A thumb slides this piece left to free a drive tray's lever. Datum: frame's front face x = 0, centreline y = 0 (left positive), underside z = 0.

- Lever: ends at y = 15.8. Its keeper has a front face at x = −9.2, up to y = 15.7, z = 2.9 to 13.6, with a ramp behind. Ahead of the keeper, the lever is open only from z = 4.1 to 11.4. A pull on the lever pushes forward here with 51 N.
- Housing: opening z = 1.9 to 14.6, left wall y = 34.9, back wall x = −1.6, front rim x = −12.2. Roof and floor may be slotted.
- Return spring, 3.4 across: presses on the left wall at x = −8, z = 8.25; 8.5 long at rest, 6 at least when pushed.
- Two clear light guides, 1.2 wide, at y = 25.3 and 27.6, z = 0.4 to 3, reach back to x = −8. Their light mustn't mix.
- Air should pass. Nothing ahead of x = −20. Thumb force 10 N at most; V-0; 200,000 a year. It's fitted from the front.

The keeper sets the stroke. The bolt overlaps it by 1.4, and with 2.3 of travel it clears by 0.9. The bolt's front is a ramp, so the closing lever pushes it aside; its rear is flat and can't be pulled off.

That flat face also tries to pull the latch out of the housing. Three snap arms hold it, two of them close to the bolt. They are 1.3 thick and bend by 0.7 over 7.3 on fitting, a strain of 1.5 × 1.3 × 0.7/7.3² = 2.6%. PC-ABS V-0 stands this once, at fitting.

A raised rib at the left gives the thumb its grip. Behind it, a channel's edge meets the left wall after 2.3 and ends the stroke. The spring sits in a 3.6 bore running into that channel, which gives it its length without a deeper housing.

The face has an air window and two small light windows, with a 1 mm wall between the lights. The piece is injection moulded with slides for barbs and bore.

The model, in CadQuery:

```python
"""Latch."""

import math

import cadquery as cq


def about(middle, size):
    return middle - size / 2, middle + size / 2


height = 16.5
mid_z = height / 2
vent = 3.7
vent_pitch = 4.5
draft, play = 0.6, 0.2
floor_z, roof_z = about(mid_z, 2 * vent_pitch + vent)
wall_y, rib = 34.9, 1.2
edge_r = 0.3
face_x, sunk_x, plate_x = -14.3, -13.3, -12.3
face_z, inside_z = (play, height - play), (floor_z + play, roof_z - play)
chamfer_z, sill_z, head_z, brow_z = 2.7, 4.1, 12.4, 13.4
handle_end_y = 15.8
latch_end_y = handle_end_y + play
grip_z = 11.4
catch_x = -9.5
catch_overlap = 1.4
catch_land = 0.2
travel, latch_post_y = 2.3, 18.2
thumb_x, thumb_tip_y, thumb_root_y = -16.5, (30.5, 33.3), (29.5, 33.9)
bolt_z = (sill_z + 2 * play, grip_z - 2 * play)
arms = {"upper snap": ((latch_end_y, 21), 1), "lower snap": ((latch_end_y, 21), -1), "thumb snap": ((24.5, 28.5), 1)}  # in y, and up or down
arm_t, arm_root_x, arm_end_x, barb_x, barb_h, barb_land = 1.3, -11.5, -2, -4.2, 0.9, 0.5
guide_x, guide_wall, barrel_d, barrel_bore = -4.8, 1.5, 6, 3.6
spring_x = -8
spring_y = (26.4, wall_y)
light_mid_y, light_pitch, light_w, light_z = 26.45, 2.3, 1.3, (1.5, 3)
light_ys = about(light_mid_y, light_pitch)
light_end_x = -8
light_end_z = (0.4, 1.7)
hood_y = (light_ys[0] - light_w / 2 - rib, thumb_root_y[0] + play)


def span(x, a, b, plane="YZ"):
    """A rectangle at x, from a[0] to a[1] and from b[0] to b[1]."""
    return (
        cq.Workplane(plane, origin=(x, 0, 0))
        .center(sum(a) / 2, sum(b) / 2)
        .rect(a[1] - a[0], b[1] - b[0])
    )


def along(y):
    """The workplane for sketches in x and z; they extrude toward -y."""
    return cq.Workplane("XZ", origin=(0, y, 0))


def face_recess(ys):
    """The shallow trough across the face, with its sloping sill."""
    return (
        along(ys[1])
        .polyline([(face_x, chamfer_z), (sunk_x, sill_z), (sunk_x, brow_z), (face_x, brow_z)])
        .close()
        .extrude(ys[1] - ys[0])
    )


side_y, stop_edge = thumb_root_y[0], wall_y - travel
plate_t = plate_x - face_x
latch = span(face_x, (latch_end_y, side_y), face_z).extrude(plate_t)
latch = latch.cut(face_recess((latch_end_y, side_y)))

# thumb rib
sections = [
    span(x, ys, (face_z[0] + inset, face_z[1] - inset)).val()
    for x, ys, inset in (
        (plate_x, thumb_root_y, 0),
        (face_x, (side_y, thumb_root_y[1] - edge_r), 0),
        (thumb_x, thumb_tip_y, play / 2),
    )
]
latch = latch.union(cq.Workplane(obj=cq.Solid.makeLoft(sections, True)))

latch = latch.cut(span(face_x, (latch_post_y, side_y), (sill_z, head_z)).extrude(plate_t))
for y in light_ys:
    latch = latch.cut(span(face_x, about(y, light_w), light_z).extrude(plate_t))

# post and bolt; the bolt's ramp runs right up to its catch, so that the handle either latches or springs back
latch = latch.union(span(plate_x, (latch_end_y, latch_post_y), inside_z).extrude(arm_root_x - plate_x))
tip_y = handle_end_y - play / 2 - catch_overlap
bolt = (
    cq.Workplane("XY", origin=(0, 0, bolt_z[0]))
    .polyline([(plate_x, latch_end_y), (catch_x - catch_land, tip_y), (catch_x, tip_y), (catch_x, latch_post_y), (plate_x, latch_post_y)])
    .close()
    .extrude(bolt_z[1] - bolt_z[0])
)
latch = latch.union(bolt)

# guide channel, whose edges are the outer stop; its hollow runs on into the thumb rib
hollow_y, hollow_z = side_y + guide_wall, (inside_z[0] + guide_wall, inside_z[1] - guide_wall)
for ys, zs in (
    ((side_y, hollow_y), inside_z),
    ((side_y, stop_edge), (inside_z[0], hollow_z[0])),
    ((side_y, stop_edge), (hollow_z[1], inside_z[1])),
):
    latch = latch.union(span(plate_x, ys, zs).extrude(guide_x - plate_x, taper=draft))
hollow = span(plate_x, hollow_z, (hollow_y, stop_edge - play), "ZY").extrude(
    plate_x - thumb_x - guide_wall, taper=draft
)
latch = latch.cut(hollow)

# hood, with a wall between the two lights
light_1, light_2 = (about(y, light_w) for y in light_ys)
for ys, zs in (
    (hood_y, (light_z[1], sill_z)),
    ((hood_y[0], light_1[0]), (light_end_z[0], sill_z)),
    ((light_1[1], light_2[0]), (light_end_z[0], sill_z)),
    ((light_2[1], hood_y[1]), (light_end_z[0], sill_z)),
):
    latch = latch.union(span(plate_x, ys, zs).extrude(light_end_x - plate_x, taper=draft))

# the barrel in which the spring sits
barrel = (
    along(side_y + play)
    .center(spring_x, mid_z)
    .circle(barrel_d / 2)
    .extrude(side_y + play - spring_y[0] + rib)
)
bore_l = stop_edge - spring_y[0]
bore = cq.Solid.makeCone(
    barrel_bore / 2,
    barrel_bore / 2 + bore_l * math.tan(math.radians(draft)),
    bore_l,
    cq.Vector(spring_x, spring_y[0], mid_z),
    cq.Vector(0, 1, 0),
)
latch = latch.union(barrel).cut(cq.Workplane(obj=bore))

# snap arms, whose barbs run in the bezel's slots
top = inside_z[1] - mid_z
profile = [(plate_x, top), (barb_x, top), (barb_x, top + barb_h), (barb_x + barb_land, top + barb_h), (arm_end_x, top - play / 2),
           (arm_end_x, top - arm_t + play), (plate_x, top - arm_t)]
for ys, way in arms.values():
    arm = (
        along(ys[1])
        .polyline([(x, mid_z + way * z) for x, z in profile])
        .close()
        .extrude(ys[1] - ys[0])
    )
    latch = latch.union(arm)

result = latch
```
